Design the carrying handle of a 7.5 kg folding grill, lifted cold in one hand. It swings on two opposite 8 mm holes in a sloping 0.8 mm wall, 171 mm from the grill's axis; take the line through them as datum. An inner wall stands behind the holes at 154.8 mm radius. The cooking grate's top is 39 mm above the datum, and a hand needs 100 mm clear above that. When not in use the handle must rest on the lip of a surrounding drum, at 195 mm radius. This lip is 58 mm below the datum when the grill is open and 32 mm above it when packed, and the handle must never drop inside it. No tools or loose fasteners for fitting. 20,000 a year, for outdoor use.

One piece of rod with its ends turned in makes handle and hinge together. It is spread by hand and springs into the holes, so there is nothing else to fit.

The reach follows from the lip. Packed, the lip's edge is √(195² + 32²) = 198 mm from the hinge line. The rod's middle reaches 202 mm, so even its inner side, at 199 mm, can't fall in. Raised, that leaves 160 mm above the grate.

I use 6 mm cold-drawn stainless 304. Lifting puts 37.5 N on each end; at the top of the 178 mm hoop that bends the rod with 6,700 Nmm, or 315 MPa, against a yield of 400 MPa or more. A 5 mm rod would see about 545 MPa and could stay bent.

The ends reach in to 156 mm radius, 15 mm through the wall. The inner wall stops them after another 1.2 mm. A CNC wire former makes the bends, with an inside radius of one rod diameter.

CAD program (FreeCAD, mm):

```python
"""Bail. Sprung into the cone's holes; the inner wall stops its ends."""

import math

import FreeCAD as App
import Part
from FreeCAD import Vector

BAIL_D = 6
BAIL_R = 178
BAIL_BEND = 9
BAIL_END = 13
BAIL_REACH = 202  # beyond the drum's lip, which lifts it as the grill closes, so that it lies on top

tip, rise = BAIL_R - BAIL_BEND - BAIL_END, BAIL_REACH - BAIL_R
bend_x = BAIL_R - BAIL_BEND
mid = BAIL_BEND * math.sqrt(0.5)

path = Part.Wire([
    Part.LineSegment(Vector(tip, 0, 0), Vector(bend_x, 0, 0)).toShape(),
    Part.Arc(
        Vector(bend_x, 0, 0),
        Vector(bend_x + mid, BAIL_BEND - mid, 0),
        Vector(BAIL_R, BAIL_BEND, 0),
    ).toShape(),
    Part.LineSegment(Vector(BAIL_R, BAIL_BEND, 0), Vector(BAIL_R, rise, 0)).toShape(),
    Part.Arc(
        Vector(BAIL_R, rise, 0),
        Vector(0, BAIL_REACH, 0),
        Vector(-BAIL_R, rise, 0),
    ).toShape(),
    Part.LineSegment(Vector(-BAIL_R, rise, 0), Vector(-BAIL_R, BAIL_BEND, 0)).toShape(),
    Part.Arc(
        Vector(-BAIL_R, BAIL_BEND, 0),
        Vector(-bend_x - mid, BAIL_BEND - mid, 0),
        Vector(-bend_x, 0, 0),
    ).toShape(),
    Part.LineSegment(Vector(-bend_x, 0, 0), Vector(-tip, 0, 0)).toShape(),
])
profile = Part.Wire([Part.makeCircle(BAIL_D / 2, Vector(tip, 0, 0), Vector(1, 0, 0))])
bail = path.makePipeShell([profile], True, False)

result = bail
Part.show(result)
```
